When a pallet hook's arm closes, a fixed M8 stop screw must halt it, and this part on the arm takes the blow, up to 2.3 kN. The arm is a steel tube, 40 mm wide, that turns about a pivot; it spans from 23 mm inboard to 17 mm outboard of the pivot's axis, and a 26 mm sleeve sticks out of its side there. The screw's tip is 6.8 mm across, travels square to a 60 mm radius from the pivot, and lies 10.5 mm off the tube's side, with a fixed cheek 21 mm off it. At mid-setting the tip meets the part on a line 47° inboard of the arm's upward direction, and the setting varies by about 11° either way; 60 a year.

The stop face has to point at the pivot, so that it meets the screw squarely at mid-setting and leans equally at both ends. It runs from 44 to 70 mm radius, which keeps the tip on it throughout.

The dog is cut by laser from 15 mm S235 and welded flat on the tube's side. That thickness covers the whole tip, which lies 7.1 to 13.9 mm off the tube, and leaves 6 mm to the cheek.

Its foot lies on the tube above the sleeve, from 20 to 40 mm over the pivot. This leaves 7 mm for the weld. From there a horn reaches inboard past the tube's edge to the screw.

Beside the tube the horn is about 16 mm deep, and the screw pushes 25 mm from the middle of that section. That gives 2300 × 25 / 640 = 90 MPa, low enough for mild steel that is struck at every pallet.

The part in build123d (millimetres):

```python
"""Stop dog."""

import math
from functools import cache
from build123d import *

HOOK_LEAN = 28
STOP_WAY = 149
STOP_SQUARE = 16
DOG_T, DOG_FACE, DOG_EDGE = 15, (44, 70), [(-60, 35, 4), (-32, 8, 4), (-19, 20, 3), (10, 20, 2), (10, 40, 2), (-18, 40, 3)]


def turned(x, y, angle):
    c, s = math.cos(math.radians(angle)), math.sin(math.radians(angle))
    return x * c - y * s, x * s + y * c


def outline(*corners):
    """A sketch through corners (x, y) or (x, y, radius)."""
    points = [c[:2] for c in corners]
    area = sum(a[0] * b[1] - a[1] * b[0] for a, b in zip(points, points[1:] + points[:1]))
    with BuildSketch() as sketch:
        Polygon(*(points if area > 0 else points[::-1]), align=None)
        for x, y, *radius in corners:
            if radius:
                fillet(sketch.vertices().sort_by_distance((x, y, 0))[0], radius[0])
    return sketch.sketch


@cache
def make_stop_dog():
    """Lies on the arm's side, above the sleeve; its face points at the pivot."""
    face = [(*turned(r, 0, STOP_WAY + STOP_SQUARE - HOOK_LEAN), 2) for r in DOG_FACE]
    with BuildPart() as dog:
        extrude(outline(*face, *DOG_EDGE), amount=DOG_T / 2, both=True)
    return dog.part


result = make_stop_dog()
```
